Requirements for the hinge of an elevon, a control surface 318 mm long and 50 mm deep on a small aircraft:

- It joins the wing's upper skin, which ends 0.4 mm ahead of the hinge line, to the elevon's upper skin, which starts 0.4 mm behind it. Both are thin plastic, backed by foam near the hinge line.
- Swing: 20° up and down, again and again in gusts, without play.
- Load: about 10 N of air force on the elevon, and up to 25 N from its pushrod when the servo stalls.
- No bump on the upper surface; no more than 0.3 mm of thickness under the skins.
- It should close the gap against air leaking through.
- Dust and grass. 120 a year.

With so little height, a pin and its eyes would stand out of the surface, and they would wear loose in dust. A strip of aramid cloth bends instead: it has no play, stands repeated folding, and closes the gap over the elevon's whole 318 mm.

The cloth is 0.2 mm thick, so it disappears under the skins. It bends only in the 0.8 mm between them, which keeps the axis where it belongs.

At 20 mm wide it laps 9.6 mm under each skin. Even with both forces added, the glue sees 35 N / (318 x 9.6 mm²) = 0.011 MPa. The width is therefore for handling and for a sure bond on thin skins, not for strength. The strip is a plain rectangle, cut by laser, and the same for both wings.

The part in CadQuery (millimetres):

```python
"""Hinge strip."""

import cadquery as cq

ELEVON = (35, 355)
ELEVON_GAP = 1
STRIP = (20, 0.2)  # aramid hinge

ELEVON_LONG = ELEVON[1] - ELEVON[0] - 2 * ELEVON_GAP

strip = cq.Workplane("XY").rect(STRIP[0], ELEVON_LONG).extrude(STRIP[1])

result = strip
```
